The floor of a cart shelf fills an opening of 680 x 460 mm between four stainless rails. From the opening's centre, four round supports stand at (-207, -50), (23, -50), (207, -50) and (-92, 150) mm; each has a 20 mm shoulder to lie on and a 17 mm neck that must come through flush. It carries a 50 kg crate with a 600 x 400 mm base, and the shelf may sag 2 mm. A loose conductive mat lies on top and drains static charge into it. Spills must not drip through or collect in gaps, and the shelf is acid-polished after assembly. Make 400 a year.

Gaps and laps are ruled out, so this is a flat sheet that fits inside the rails and is welded to their faces from above. It is bare 304, so the mat has a conductor to lie on.

Thickness comes from sag. The crate's 2,040 Pa, taken over the whole sheet with clamped edges and no help from the supports, gives 1.4 mm at 2 mm thick. At 1.5 mm it would be 3.4. One-sided welds are not perfect clamps, so a first piece needs a load test.

The sheet is 679.7 x 460: 0.15 mm of play at each short end, while the long rails are pushed up to it before welding. The four holes are 17.6 mm, 0.3 a side round the necks, which leaves a 1.2 mm ledge on each shoulder. Left open, that ring would drip and the lap would hold acid, so each neck is welded in all round from above and dressed flush. The weld must melt right through the sheet and take in the whole ledge; a trial weld, cut across, has to show that before the first shelf is polished. A laser cuts the outline and holes together, so their positions agree.

The part in build123d (millimetres):

```python
"""Pan."""

from build123d import *

LENGTH = 740
WIDTH = 520
TUBE = 30
BAY_L, BAY_W = LENGTH - 2 * TUBE, WIDTH - 2 * TUBE
PLAY = 0.15  # a side, in welded seams
SHEET = 2
PAN_L = BAY_L - 2 * PLAY
PAN_HOLE = 17.6
E57_PAIR, E57_FRONT, E57_REAR = 230, 80, 120
PIN_END, PIN_ROW = 207, -50
PIN_XS = (-PIN_END, E57_PAIR - PIN_END, PIN_END)
REAR_X, REAR_Y = E57_PAIR / 2 - PIN_END, PIN_ROW + E57_FRONT + E57_REAR  # the fourth support, behind the row of three; SEMI E57 sets its place from the first two
SEATS = [*((x, PIN_ROW) for x in PIN_XS), (REAR_X, REAR_Y)]
DOWN = (Align.CENTER, Align.CENTER, Align.MAX)

with BuildPart() as pan:
    Box(PAN_L, BAY_W, SHEET, align=DOWN)
    with Locations(*SEATS):
        Hole(PAN_HOLE / 2)

result = pan.part
```
